This part carries the moving links of an underwater two-finger gripper on the end of its tube. Datum: x aft and y sideways from the tube's axis, in the plane of the links, mm.

- Tube nose: shoulder at x = 38, 24 across; spigot 14.96, reaching forward to x = 27, with a groove 3.2 wide and 12.6 across at x = 32.
- Push rod: 7.94 across, flattened to 3 at its front. A 3 mm cross pin, pressed in after assembly, travels from x = 0 to 7.5.
- Four 3 mm link pins, at (4, ±11) and (11, ±18.5). The links are 10 thick and 6.4 wide, point forward, and swing from 4° inward to 33° outward. The inner two have arms to the rod's pin.
- Loads: 600 N on the rod when closing, 450 N when opening; up to 400 N on a link pin.
- Sea water, sand, knocks. 300 a year.

The links need support on both sides and a free way out to the front, so the head is a fork: a 6061-T6 block 20 thick with a 10.2 slot. At 300 a year it is milled from bar, and the pin holes are reamed through both cheeks at once, which keeps them in line. Anodising protects it.

The cheeks are 4.9 thick, so 400 N on a 3 mm pin bears with 400 / (2 × 4.9 × 3) = 14 MPa. In plan the block widens to follow the outer pins, with 2.9 of metal outside their holes, and narrows to the tube's 24 behind. Shallow panels, 1.5 deep, mark the middle of both faces.

A 15 bore takes the spigot. Closing pushes the head onto the tube's shoulder. Opening pulls it off, so two M3 screws from the sides reach into the groove. An 8.5 bore passes the rod, and a 3.5 hole in one cheek lets its cross pin be pressed in.

CAD program (CadQuery, mm):

```python
"""Gripper head."""

import math
import cadquery as cq

NOSE_X = 38
NOSE_SPIGOT = (15, 11)
HEAD_SCREW_X = 32
HEAD_PLAN, HEAD_T, HEAD_SLOT_X = [(-2.5, 12, 2), (9, 25.5, 4.5), (27, 12, 4.5), (NOSE_X, 12, 0)], 20, 19
HEAD_PANEL, HEAD_PANEL_DEPTH = [(6, 6.5, 2.2), (26, 6.5, 2.2)], 1.5
CRANK_PIVOT = (4, 11)
LINK_OFFSET = (7, 7.5)
LINK_T = 10
LINK_PLAY = 0.2
JAW_ANGLE, JAW_MID_ANGLE = 20, 13.5  # links to the axis: as drawn, and in mid travel
PIN_D = 3
PIN_PRESS = 2.98
PUSH_ROD_D = 8
ROD_PIN_X = CRANK_PIVOT[0] - CRANK_PIVOT[1] * math.tan(math.radians(JAW_ANGLE - JAW_MID_ANGLE))
SIDES = (-1, 1)  # port, starboard


def both_sides(half, thickness):
    """A plate about z = 0, from the corners (x, y, radius) of its starboard half."""
    corners = [(x, y) for x, y, _ in half] + [(x, -y) for x, y, _ in half[::-1]]
    plate = cq.Workplane("XY").polyline(corners).close().extrude(thickness / 2, both=True)
    for x, y, radius in half:
        if radius:
            pair = cq.selectors.BoxSelector((x - 0.1, -y - 0.1, -0.1), (x + 0.1, y + 0.1, 0.1))
            plate = plate.edges("|Z").edges(pair).fillet(radius)
    return plate


LINK_PIVOT = (CRANK_PIVOT[0] + LINK_OFFSET[0], CRANK_PIVOT[1] + LINK_OFFSET[1])
HEAD_PINS = [(x, s * y) for s in SIDES for x, y in (CRANK_PIVOT, LINK_PIVOT)]
SLOT_HALF = LINK_T / 2 + LINK_PLAY / 2

head = both_sides(HEAD_PLAN, HEAD_T)
head = head.cut(
    cq.Workplane("XY")
    .box(HEAD_SLOT_X + 10, 60, 2 * SLOT_HALF, centered=(False, True, True))
    .translate((-10, 0, 0))
)

panel = both_sides(HEAD_PANEL, HEAD_PANEL_DEPTH)
for side in SIDES:
    head = head.cut(panel.translate((0, 0, side * (HEAD_T - HEAD_PANEL_DEPTH) / 2)))

nose = cq.Workplane("YZ", origin=(NOSE_X, 0, 0))
head = head.cut(nose.circle(NOSE_SPIGOT[0] / 2).extrude(-(NOSE_SPIGOT[1] + 0.5)))
head = head.cut(nose.circle((PUSH_ROD_D + 0.5) / 2).extrude(-(NOSE_X - HEAD_SLOT_X)))
head = head.cut(cq.Workplane("XZ", origin=(HEAD_SCREW_X, 0, 0)).circle(3 / 2).extrude(20, both=True))

head = head.cut(cq.Workplane("XY").pushPoints(HEAD_PINS).circle(PIN_PRESS / 2).extrude(HEAD_T, both=True))
# the rod's pin is pressed in through here
head = head.cut(cq.Workplane("XY").center(ROD_PIN_X, 0).circle((PIN_D + 0.5) / 2).extrude(HEAD_T))

result = head
```
